The frame edges a hob's glass top, rests on the worktop and carries the tray that hangs below. Heights are measured down from the glass's upper face.

- Glass: 596 x 521 x 6 mm, corner radius 10 mm, on 1 mm foam tape 14 mm wide. A sealant joint of about 1 mm runs round it. Only a thin bright edge may show, flush with the glass.
- Worktop opening: 554 x 486 mm, edge covered by at least 15 mm; overall width 600 mm at most.
- Tray: inside 542.8 x 476.8 mm, corner radius 24.4 mm, upper edge 10.5 mm down.
- Tray screws: 3.5 mm tapping screws from outside, 14 mm down; two in each long side, 151 mm either side of the middle, and one in the middle of each short side.
- Loads: 400 N of pans on the glass; 160 N of weight and the clamps' pull on the screws.
- Hot spills and cleaning agents.
- 60,000 a year.

The frame needs a bright edge, a ledge for the glass and a wall for the tray screws. One drawn sheet gives all three without joints: stainless steel 430, 0.8 mm thick, blanked and drawn, with window and screw holes pierced afterwards.

The outline is 600 x 525 mm, so the ledge covers the opening's edge by 23 and 19.5 mm. The ledge's upper face lies 7 mm down, which is glass plus tape, and the rim ends flush. Inside the rim 1.2 mm is left round the glass for sealant.

The skirt measures 541.8 x 475.8 mm, 0.5 mm clear of the tray on each side, and reaches 19 mm down. At its foot the window leaves a lip, 4 mm wide from the skirt's outside, which stiffens the wall that the screws pull on. Each of the six 2.7 mm pilot holes carries about 27 N of weight. The clamps' pull comes on top and is far greater, as one clamp stands near each screw in the long sides. An M6 clamp screw turned with 1 N m pulls with about 830 N (1 / (0.2 x 0.006)), but a hole's edge yields at about 730 N (3.5 x 0.8 mm x 260 N/mm2). The clamps must therefore be tightened with no more than 0.3 N m, which gives about 250 N each. The price of this single piece is the scrap from its window.

CAD program (FreeCAD, mm):

```python
"""Frame. Z points up, and the glass's upper face lies at z = 58 (TOP)."""

import FreeCAD as App
import Part
from FreeCAD import Vector

WIDTH = 600
DEPTH = 525
CORNER = 12
TOP = 58
GLASS_T = 6
TAPE_T = 1
FRAME_T = 0.8
FRAME_LOW = 39
FRAME_LIP = 4.5
FRAME_PLAY = 0.5
LEDGE = TOP - GLASS_T - TAPE_T - FRAME_T
BURNER_X = 151
TRAY_W = 544
TRAY_D = 478
TRAY_CORNER = 25
TRAY_T = 0.6
PILOT = 2.7


def edges_at(shape, z):
    """The edges that lie at height z."""
    return [e for e in shape.Edges if all(abs(v.Z - z) < 1e-5 for v in e.Vertexes)]


def pan(w, d, corner, z0, z1, edge=0):
    """A block with round corners, and a radius along its lower edge."""
    p = Part.makeBox(w, d, z1 - z0, Vector(-w / 2, -d / 2, z0))
    upright = [e for e in p.Edges if abs(e.Vertexes[0].Z - e.Vertexes[1].Z) > 1e-5]
    p = p.makeFillet(corner, upright)
    if edge:
        p = p.makeFillet(edge, edges_at(p, z0))
    return p


def wall_screws():
    """Where the tray is screwed to the frame: two screws in each long wall, one in each short one."""
    z = FRAME_LOW + 5
    long_walls = [
        Part.makeCylinder(PILOT / 2, TRAY_D, Vector(x, -TRAY_D / 2, z), Vector(0, 1, 0))
        for x in (-BURNER_X, BURNER_X)
    ]
    short_walls = Part.makeCylinder(
        PILOT / 2, TRAY_W, Vector(-TRAY_W / 2, 0, z), Vector(1, 0, 0)
    )
    return long_walls + [short_walls]


def frame_form(t, top):
    """The frame's outer form (t = 0) or its inner one (t = the sheet)."""
    inset = TRAY_T + FRAME_PLAY + t
    p = pan(WIDTH - 2 * t, DEPTH - 2 * t, CORNER - t, LEDGE + t, top, 2.4 - t).fuse(
        pan(TRAY_W - 2 * inset, TRAY_D - 2 * inset, TRAY_CORNER - inset, FRAME_LOW + t, LEDGE + t, 3.2 - t)
    )
    ledge = [
        e
        for e in edges_at(p, LEDGE + t)
        if all(abs(v.X) < TRAY_W / 2 and abs(v.Y) < TRAY_D / 2 for v in e.Vertexes)
    ]
    return p.makeFillet(2.4 + t, ledge)


def frame_window():
    inset = TRAY_T + FRAME_LIP
    return TRAY_W - 2 * inset, TRAY_D - 2 * inset, TRAY_CORNER - inset


frame = (
    frame_form(0, TOP)
    .cut(frame_form(FRAME_T, TOP))
    .cut(pan(*frame_window(), FRAME_LOW, LEDGE))
)
for screw in wall_screws():
    frame = frame.cut(screw)

result = frame
Part.show(result)
```
